We balance a nodding animal head with a tension spring. This part is the arm on which the spring pulls.

The datum is the nodding axis, a 25 mm steel shaft across the neck. The neck beam, a 25 mm square tube, starts 14 mm from the axis and rises forward at 24°. The arm lies against the beam's right side, and is welded to both shaft and beam. The spring hooks on a pin with a 10 mm spigot, 130 mm straight above the axis with the head level. It pulls level toward the tail with 70 to 185 N, in a plane 26 mm outside the beam's side.

The whole neck nods 16° each way. A steel plate lies 33 mm below the axis. 20 a year, under the fur.

Shaft, beam and pin can all be reached by one flat plate, so I cut it by laser from 8 mm S355 and weld it.

The arm tapers from a 42 mm hub to a 22 mm end. The hub's hole is 25.2 mm, which slides over the shaft and leaves 8 mm of steel round it for the weld. The pin's hole is 10.2 mm, also for welding.

Just above the hub the spring bends the arm with 185 N x 105 mm = 19 N m, or 10 MPa. The spring pulls 22 mm outside the plate's middle, so it also twists it by 4 N m, another 10 MPa or so at the narrow end.

A second lobe points forward along the beam and gives about 55 mm of weld, so the spring's pull goes straight into the beam as well as through the shaft. The lobe is only 27 mm deep and clears the plate below throughout the nod.

CAD program (CadQuery, mm):

```python
"""Spring lever. The nodding axis runs along z through the origin; y points up with the head level, and x to the tail. The face at z = THICK lies against the beam."""

import math
import cadquery as cq

THICK = 8
WELD_GAP = 0.2
NECK_COLLAR = 25
UCP_CENTRE = 33.3
BUFFER = 20
PITCH_STOP_R = 50
PITCH_STOP_ANGLE = 19
SPRING_ARM = 130
SPRING_SPIGOT = 10


def polar(radius, angle, centre=(0, 0)):
    return centre[0] + radius * math.cos(math.radians(angle)), centre[1] + radius * math.sin(math.radians(angle))


def arm(a, ra, b, rb):
    """A lever: two circles and their tangents."""
    along = math.degrees(math.atan2(b[1] - a[1], b[0] - a[0]))
    spread = math.degrees(math.acos((ra - rb) / math.dist(a, b)))
    left, right = along + spread, along - spread
    return (
        cq.Workplane("XY")
        .moveTo(*polar(ra, right, a))
        .lineTo(*polar(rb, right, b))
        .threePointArc(polar(rb, along, b), polar(rb, left, b))
        .lineTo(*polar(ra, left, a))
        .threePointArc(polar(ra, along + 180, a), polar(ra, right, a))
        .close()
        .extrude(THICK)
    )


pin = (0, SPRING_ARM)
d = SPRING_SPIGOT + WELD_GAP
lobes = False

under = UCP_CENTRE - BUFFER
plate = arm((0, 0), 21, pin, 11).union(
    arm((0, 0), under, polar(PITCH_STOP_R + 6, 180 - PITCH_STOP_ANGLE), under)
)
if lobes:
    plate = plate.union(arm((0, 0), under, polar(PITCH_STOP_R + 6, PITCH_STOP_ANGLE), under))

result = (
    plate.faces(">Z")
    .workplane(origin=(0, 0, 0))
    .hole(NECK_COLLAR + WELD_GAP)
    .pushPoints([pin])
    .hole(d)
)
```
